Needed: 300 rear housings a year for a sealed aircraft servo. Each covers the motor and electronics and sheds their heat. y is up from the body's middle, z rearwards from the actuator's mounting face.

- Front: ends at z 42.1, 0.1 mm short of the gear case, with four M2.5 screws at (±12.7, ±28.2). It clamps a middle plate, 25.94 mm wide with round ends centred on y ±15.4, whose rear face is at z 48. The housing's front face closes the gland of a 1 mm O-ring round that plate: a recess in the gear case, 1.3 mm wide and 0.65 mm deep, which the 0.1 mm gap brings to 0.75 mm.
- Motor: 22 mm across, on y 13.5, z 48 to 88, giving off about 5 W.
- Below it: a sensor board 23.4 mm across on y −15.4, and two boards on edge, y −25.5 to 1.5, up to z 86.5.
- Rear: a cover 27 × 35.5 × 2.5 mm with round ends, centred on y −11.25, with a 19.7 mm spigot, a 1 mm O-ring and four M2.5 screws at ±7.5, ±11.7 from its centre. A wired connector with a 15.5 mm flange must pass through.
- IP67; at most 34 mm wide, 85 high, ending before z 125.

The motor's heat and the volume point to 6061-T6 milled from block: outside, grooves and connector well from the rear, then the bay from the front.

The bay joins a 22.4 mm motor bore to a 24 mm wide slot for the boards, so about three fifths of the motor's girth has metal within 0.2 mm. Eight grooves, 1.2 mm wide and 2 mm deep, add about 8 × 2 × 2 × 155 = 5,000 mm² to the side. They leave 1 mm of wall beside the bay, so they can't go deeper. Their worth in still air is to be tested.

A 3 mm flange takes the front screws. The plate bottoms in a 5.9 mm register, so the screws clamp metal on metal.

Only the part behind the boards continues to z 100. There the cover lies flush in a recess, over a 0.75 mm deep O-ring gland, and a 20 mm well lets the connector pass. Register and cover seat are chromated; the rest is anodised.

CAD program (CadQuery, mm):

```python
"""Motor housing."""

from math import pi, radians, tan
import cadquery as cq


def corners(x, y, middle=0):
    return [(-x, middle - y), (x, middle - y), (x, middle + y), (-x, middle + y)]


LEAD_IN = 0.3
M25, M25_CLEAR = 2.5, 2.7
M25_DRILL = 2.05
POINT_ANGLE = 140
GLAND_W = 1.3
GLAND_DEPTH = 0.75
WIDTH = 30
BODY_H = 61
LENGTH = 100
CORNER_CUT, EDGE_CUT = 8.5, 1.1
CASE_END_Z = 42
HOUSING_FLANGE_T = 3
FINS_END_Z = 90
SEAM_W = 0.1  # the housings close on the middle plate
HOUSING_Z = CASE_END_Z + SEAM_W
CASE_SCREWS = corners(12.7, 28.2)
GROOVES, GROOVE_Z, GROOVE_PITCH, GROOVE_W, GROOVE_DEPTH = 8, 49.5, 5.1, 1.2, 2
TAIL_H, TAIL_R = 38.5, 2
TAIL_Y = (TAIL_H - BODY_H) / 2
# the gears' pitch diameters: module * teeth
PINION_1, WHEEL_1 = 0.3 * 12, 0.3 * 78
PINION_4, WHEEL_4 = 0.7 * 13, 0.7 * 31
OUTPUT_Y = -(PINION_4 + WHEEL_4) / 2  # the output shaft's height, which also centres the round ends
MOTOR_Y = (PINION_1 + WHEEL_1) / 2
PLATE_END_Z = 48
PLATE_W = 26
BAY_W = 24
MOTOR_BORE_D, BAY_TOP_Y, BAY_END_Z = 22.4, 2, 88.5
COVER_W = 27.2
COVER_T = 2.5
COVER_SPIGOT_D = 19.7
WELL_D = 20
COVER_SEAT_Z = LENGTH - COVER_T
COVER_SCREWS, COVER_HOLE_DEPTH = corners(7.5, 11.7, TAIL_Y), 7.2


def level(z, y=0):
    return cq.Workplane("XY", origin=(0, y, z))


def cut_rectangle(width, height, cut, start, end, y=0):
    """A block with cut corners, from one z to another."""
    return level(start, y).rect(width, height).extrude(end - start).edges("|Z").chamfer(cut)


def oval(width, start, end, low=OUTPUT_Y, high=-OUTPUT_Y):
    """An upright slot between two centres, from one z to another."""
    return level(start, (low + high) / 2).slot2D(high - low + width, width, 90).extrude(end - start)


tail = (
    cut_rectangle(WIDTH, TAIL_H, CORNER_CUT, FINS_END_Z, LENGTH, TAIL_Y)
    .edges("|Z")
    .filter(lambda e: e.Center().y > TAIL_Y)
    .fillet(TAIL_R)
)
housing = (
    cut_rectangle(WIDTH, BODY_H, EDGE_CUT, HOUSING_Z, HOUSING_Z + HOUSING_FLANGE_T)
    .union(cut_rectangle(WIDTH, BODY_H, CORNER_CUT, HOUSING_Z, FINS_END_Z))
    .union(tail)
)

# cooling grooves, all round
inset = 2 * GROOVE_DEPTH
root_cut = CORNER_CUT - GROOVE_DEPTH * (1 - tan(pi / 8))
groove = (
    level(GROOVE_Z)
    .rect(2 * WIDTH, 2 * BODY_H)
    .extrude(GROOVE_W)
    .cut(cut_rectangle(WIDTH - inset, BODY_H - inset, root_cut, GROOVE_Z - 1, GROOVE_Z + GROOVE_W + 1))
)
for k in range(GROOVES):
    housing = housing.cut(groove.translate((0, 0, k * GROOVE_PITCH)))

housing = housing.cut(
    level(HOUSING_Z).pushPoints(CASE_SCREWS).circle(M25_CLEAR / 2).extrude(HOUSING_FLANGE_T)
)

# the middle plate's register, motor bore and electronics bay
housing = housing.cut(oval(PLATE_W, HOUSING_Z, PLATE_END_Z))
register_rim = max(housing.faces("<Z").val().innerWires(), key=lambda w: w.Length())
housing = housing.newObject(register_rim.Edges()).chamfer(LEAD_IN)
bay = (
    oval(BAY_W, PLATE_END_Z, BAY_END_Z, high=BAY_TOP_Y)
    .union(level(PLATE_END_Z, MOTOR_Y).circle(MOTOR_BORE_D / 2).extrude(BAY_END_Z - PLATE_END_Z))
    .edges("|Z")
    .filter(lambda e: BAY_TOP_Y + 1 < e.Center().y < MOTOR_Y - 1)
    .fillet(TAIL_R)
)
housing = housing.cut(bay)

# the rear cover's recess, its O-ring's gland, its tapped holes, and the well that the connector passes through
cover_reach = (TAIL_H - WIDTH) / 2
housing = housing.cut(oval(COVER_W, COVER_SEAT_Z, LENGTH, TAIL_Y - cover_reach, TAIL_Y + cover_reach))
recess_rim = housing.faces(">Z").val().innerWires()[0]
housing = housing.newObject(recess_rim.Edges()).chamfer(LEAD_IN)
housing = housing.cut(level(BAY_END_Z, TAIL_Y).circle(WELL_D / 2).extrude(COVER_SEAT_Z - BAY_END_Z))
housing = housing.cut(
    level(COVER_SEAT_Z - GLAND_DEPTH, TAIL_Y).circle(COVER_SPIGOT_D / 2 + GLAND_W).extrude(GLAND_DEPTH)
)

# each tapped hole ends in the drill's point
floor = COVER_SEAT_Z - COVER_HOLE_DEPTH
tip = floor - M25_DRILL / 2 / tan(radians(POINT_ANGLE / 2))
tapped_hole = (
    cq.Workplane("XZ")
    .polyline([(0, COVER_SEAT_Z), (M25 / 2, COVER_SEAT_Z), (M25 / 2, floor), (M25_DRILL / 2, floor), (0, tip)])
    .close()
    .revolve(360, (0, 0, 0), (0, 1, 0))
)
for x, y in COVER_SCREWS:
    housing = housing.cut(tapped_hole.translate((x, y, 0)))

result = housing
```
